We need a seal for the front of a round panel gauge, 20,000 a year. It keeps splashes out and presses the glass home without cracking it.

Take the gauge's centre as datum. The glass is 64 mm across, and its face is flush with the plastic case's rim, which reaches 68.4 mm. A thin steel front ring closes over both. Its skirt is 69.24 mm inside, its window opening is 40 x 52 mm with 7 mm corners, and its flat parts end up 1.0 mm above the glass. At the top the rim carries a key 3 mm wide and 0.75 mm high, reaching from 33.1 to 34.1 mm above centre; the seal must not turn past it. Expect water, steam and 60 °C.

The seal has to fill a 1.0 mm gap softly, over two surfaces that may not be perfectly level. Closed-cell EPDM sponge does that and stands hot water. A 1.5 mm sheet is squeezed by a third, which leaves room for tolerances without loading the glass hard.

One flat shape can be cut on a steel-rule die, a cheap tool that is enough for 20,000. The outside is 68.6 mm, so it drops into the skirt with 0.32 mm all round and covers the joint between glass and rim. The opening is 39.4 x 51.4 mm, 0.3 mm inside the ring's edge, so that sponge backs the steel lip. The narrowest web, at the corners, is about 4.6 mm and stays easy to handle. A notch 3.3 mm wide takes the key with 0.15 mm of play on each side.

CAD program (CadQuery, mm):

```python
"""Gasket."""

import cadquery as cq

OPENING = (40, 52, 7)  # width, height, corner radius
GASKET_D = 68.6
GASKET_LAP = 0.3
GASKET_T = 1.5
KEY_W = 3
GASKET_KEY_Y = 33.1
KEY_PLAY = 0.15


def grown(shape, by):
    return shape[0] + 2 * by, shape[1] + 2 * by, shape[2] + by


width, height, radius = grown(OPENING, -GASKET_LAP)
opening = cq.Workplane("XY").rect(width, height).extrude(GASKET_T).edges("|Z").fillet(radius)

keyway = (
    cq.Workplane("XY", origin=(0, GASKET_KEY_Y - KEY_PLAY, 0))
    .box(KEY_W + 2 * KEY_PLAY, KEY_W, GASKET_T, centered=(True, False, False))
    .edges("|Z")
    .fillet(0.3)
)

gasket = cq.Workplane("XY").circle(GASKET_D / 2).extrude(GASKET_T).cut(opening).cut(keyway)

result = gasket
```
